Design the door through which staff change a robot's lithium-ion pack. It must resist fire to V-0, open without tools and stay shut while driving.

All sizes are in mm from the hinge pin's axis and the base plate's top. The pin is upright, 3 in diameter, held in the base plate and in a roof plate whose underside is at 94.8. The opening runs from 7 to 108 beside the pin and from -1 to 104 in height. At the pin's side, slots 15 wide and 27 high extend it at top and bottom. The pack fills 10 to 102 beside the pin and 0 to 92 in height, and needs its whole way free. The cover round the opening is 3 thick and gently curved; at the hinge its outer face lies 7 behind the pin, but a strip of it along the opening's edge is sunk by 1. The roof plate's steel edge, 70 to 98 beside the pin, ends 19 ahead of it.

Quantity: 2,000 a year.

The door continues the cover's curve, so I mould it 3 mm thick, in flame-retardant PC-ABS beside the lithium cells.

Two curved lugs reach through the slots to the pin. One runs just above the base plate and one just under the roof plate, so these two keep the door at its height. Their 3.2 mm holes turn on the pin. The door opens by 102 degrees, and then door and lugs stand clear of the pack's way.

The gap is about 1 mm round the free edges, but 2.5 mm at the hinge. There the door's inner corner swings out past the opening's edge; with 1 mm it would strike it.

A boss near the free edge holds an 8 x 3 mm magnet opposite the roof plate's steel edge, so no catch can wear or break. A notch in the free edge takes a fingertip.

The part in CadQuery (millimetres):

```python
"""Battery door. Its pin stands 10 beside the pack; fully open, door, lugs and magnet stay 6 clear of the pack's way.
Drawn in the robot's frame: the pin's axis is at x = -42, y = 232.5, and the base plate's top at z = 100. The door runs from the pin toward -x, and +y is behind."""

import cadquery as cq

WALL = 3
PLATE_TOP = 100
BASE_REAR = (241, 620)  # rearmost y, radius of the rear arc
DOOR_X = (-150, -49)
DOOR_Z = (99, 204)
DOOR_GAP = 2.5
DOOR_PIN = (-42, 232.5)
DOOR_MAGNET = (-136, 195)
PACK_W = 92

(x0, x1), (z0, z1), (px, py) = DOOR_X, DOOR_Z, DOOR_PIN
mx, mz = DOOR_MAGNET
edge = x1 - DOOR_GAP


def base_skin(inset=0):
    """The outside of the robot's lower covers: the upright rear arc, over the door's height."""
    rear, r_rear = BASE_REAR
    return cq.Workplane("XY", origin=(0, rear - r_rear, z0)).circle(r_rear - inset).extrude(z1 - z0)


def door_lug_layers():
    return (
        cq.Workplane("XZ", origin=(0, py + 12, 0))
        .pushPoints([(x0 / 2, z + WALL / 2) for z in (PLATE_TOP + 0.4, PLATE_TOP + PACK_W - 0.5)])
        .rect(-x0, WALL)
        .extrude(17, taper=0.6)
    )


door = (
    cq.Workplane("XY", origin=(x0 + 1, 212, z0 + 1.2))
    .box(edge - x0 - 1, 38, z1 - z0 - 2.2, centered=False)
    .edges("<X and |Y")
    .fillet(3)
    .intersect(base_skin())
    .cut(base_skin(WALL))
)

# finger notch
notch = (
    cq.Workplane("XY", origin=(x0 - 2, 212, 141))
    .box(9, 38, 18, centered=False)
    .edges("|Y")
    .fillet(2)
)
door = door.cut(notch)

lug = (
    cq.Workplane("XY", origin=(0, 0, z0))
    .polyline([
        (edge - 8, py + 4),
        (edge - 7, py + 1),
        (px - 2, py - 3.6),
        (px + 3.6, py - 3.6),
        (px + 3.6, py + 3.5),
        (edge, py + 5),
    ])
    .close()
    .extrude(z1 - z0)
)
for x, y, radius in ((px - 2, py - 3.6, 3), (px + 3.6, py - 3.6, 3.5), (px + 3.6, py + 3.5, 3.4)):
    lug = lug.edges(cq.selectors.NearestToPointSelector((x, y, (z0 + z1) / 2))).fillet(radius)
door = door.union(lug.intersect(door_lug_layers()))

pin_hole = cq.Workplane("XY", origin=(px, py, z0)).circle(3.2 / 2).extrude(z1 - z0)
door = door.cut(pin_hole)

# the magnet's seat
seat = (
    cq.Workplane("XZ", origin=(mx, 230, mz))
    .circle(12 / 2)
    .extrude(16, taper=1)
    .intersect(base_skin(1))
)
magnet = cq.Workplane("ZX", origin=(mx, 213, mz)).circle(8.1 / 2).extrude(3.7)
relief = cq.Workplane("ZX", origin=(mx, 216, mz)).circle(6 / 2).extrude(6, taper=1)
door = door.union(seat).cut(magnet).cut(relief)

result = door
```
